The outer tube of a car's suspension damper needs a bottom that closes it for life and carries the damper's inner parts.

- Tube: steel, 52 mm outside, 47 mm bore, cut square. Its lower end is the datum.
- The base valve stands on four feet, which lie between 25 and 31.8 mm diameter. They need a flat floor 5.5 mm below the datum.
- The valve pushes down with up to 5.1 kN.
- Oil and nitrogen at up to 8 bar must not leak.
- The joint to the tube must be reachable from outside. The knuckle bracket goes on afterwards: it wraps the tube and reaches below its end all round, so the joint must stay within 52 mm diameter.
- Road salt and water reach the underside.
- 50,000 a year.

The floor has to lie below the tube's end, so the part is a cup that hangs out of the tube with its rim upward. It is pressed from 2.5 mm S355 in one draw and trimmed at the rim; S355 also welds well.

The wall is 46.7 mm outside, which leaves 0.15 mm all round in the bore. The cup is 16 mm high: 8 mm of it sits in the tube and 8 mm shows. The bend is 5 mm inside and 7.5 mm outside, so it ends 0.5 mm below the tube's edge. The seam weld therefore starts on straight wall. With a 2.5 mm leg it runs 2 mm onto the bend, where the wall has drawn in by only 0.3 mm, which the bead fills. It can be run round from outside before the bracket goes on.

The same bend leaves a flat floor of 31.7 mm, which in practice matches the valve's feet. They stand close to the wall, so their push has a short way into it. Black paint protects the outside.

CAD program (FreeCAD, mm):

```python
"""Base cup, rim upward. z = 0 is its underside, 8 mm below the tube's lower end."""

import FreeCAD as App
import Part
from FreeCAD import Vector

TUBE_D = 52
TUBE_WALL = 2.5
TUBE_IN = TUBE_D / 2 - TUBE_WALL
CUP_H = 16
CUP_T = 2.5
CUP_BEND = 5
CUP_PLAY = 0.3


def lowest_edge(shape):
    return min(shape.Edges, key=lambda e: e.CenterOfMass.z)


cavity = Part.makeCylinder(TUBE_IN - CUP_T - CUP_PLAY / 2, CUP_H - CUP_T, Vector(0, 0, CUP_T))
cavity = cavity.makeFillet(CUP_BEND, [lowest_edge(cavity)])

shell = Part.makeCylinder(TUBE_IN - CUP_PLAY / 2, CUP_H)
shell = shell.makeFillet(CUP_BEND + CUP_T, [lowest_edge(shell)])
shell = shell.cut(cavity)

result = shell
Part.show(result)
```
